A thrust bearing, 19 mm outside with an inner ring 13.2 mm across, sits in an aluminium deck with its top face 1.5 mm below the deck's surface. Its outer ring must be held down against 610 N, the force at which the lift's drive stalls, while a nut 16.4 mm across turns with the inner ring just above the bearing. Rubber mounts 20.8 mm across stand on the same deck surface, centred 21.3 mm from the bearing's axis, so the part may not rise above it; the yearly need is 300.

The mounts reach to within 10.9 mm of the axis and so stand partly over this part. That makes it a flat ring let into the deck, 1.5 mm thick and flush with the surface.

Stainless sheet suits so thin a part. The outline and bore are laser-cut, then the screw holes are drilled and countersunk in a jig.

The bore is 17 mm: it covers the flat face of the outer ring and clears the turning nut by 0.3 mm all round. The outside is 30 mm, which leaves room for four countersunk M2 screws on a 12 mm radius, outside the bearing's seat. Their seats are 1 mm deep, so the heads do not stand up either.

The bearing pushes at a radius of about 9 mm and the ring's rim can bear at 15, so levering may double the 610 N. Each screw then carries 305 N, or 147 N/mm² on its 2.07 mm² of thread section.

The part in build123d (millimetres):

```python
"""Bearing retainer."""

from typing import NamedTuple
from build123d import *

NZ = (0, 0, -1)
PITCH = {2: 0.4, 2.5: 0.45, 3: 0.5, 3.5: 0.6, 4: 0.7, 5: 0.8, 8: 1.25, 16: 1}
CLEAR = {2: 2.4, 2.5: 2.9, 3: 3.4, 4: 4.5, 5: 5.5}
COUNTERSINK = {2: 4.4, 2.5: 5.5, 4: 9.4}
THRUST_CLEAR = 17
RETAINER_D = 30
RETAINER_T = 1.5
RETAINER_R = 12
RETAINER_SCREWS = [(RETAINER_R, 0), (0, RETAINER_R), (-RETAINER_R, 0), (0, -RETAINER_R)]


class Drilled(NamedTuple):
    """A round hole. kind: "drill", "flat" (flat-bottomed), "ream" or "tap". sink: a countersink's diameter. seat: a counterbore's diameter and depth."""
    at: tuple
    along: tuple
    d: float
    depth: float
    kind: str = "drill"
    blind: bool = False
    sink: float = 0
    seat: tuple = ()

    @property
    def pilot(self):
        if self.kind == "ream":
            return round(self.d - (0.2 if self.d < 13 else 0.5), 1)
        return round(self.d - PITCH[self.d], 2 if self.d < 3 else 1) if self.kind == "tap" else self.d

    @property
    def pilot_depth(self):
        return self.depth + {"tap": 2 * PITCH.get(self.d, 0), "ream": 1}.get(self.kind, 0) * self.blind


RETAINER_HOLES = [Drilled((x, y, RETAINER_T), NZ, CLEAR[2], RETAINER_T, sink=COUNTERSINK[2]) for x, y in RETAINER_SCREWS]
ON_PLANE = (Align.CENTER, Align.CENTER, Align.MIN)
CUT = Mode.SUBTRACT


def drill(holes):
    """Cuts a table of holes into the open part."""
    for hole in holes:
        mouth = Plane(hole.at, z_dir=hole.along)
        with Locations(mouth):
            Cylinder(hole.d / 2, hole.depth, align=ON_PLANE, mode=CUT)
            if hole.seat:
                Cylinder(hole.seat[0] / 2, hole.seat[1], align=ON_PLANE, mode=CUT)
            if hole.blind and hole.kind != "flat":
                Cylinder(hole.pilot / 2, hole.pilot_depth, align=ON_PLANE, mode=CUT)
                with Locations((0, 0, hole.pilot_depth)):
                    Cone(hole.pilot / 2, 0, 0.3 * hole.pilot, align=ON_PLANE, mode=CUT)
            if hole.sink:
                with Locations((0, 0, hole.seat[1] if hole.seat else 0)):
                    Cone(hole.sink / 2, hole.d / 2 - 0.1, (hole.sink - hole.d) / 2 + 0.1, align=ON_PLANE, mode=CUT)


with BuildPart() as retainer:
    Cylinder(RETAINER_D / 2, RETAINER_T, align=ON_PLANE)
    Hole(THRUST_CLEAR / 2)
    drill(RETAINER_HOLES)

result = retainer.part
```
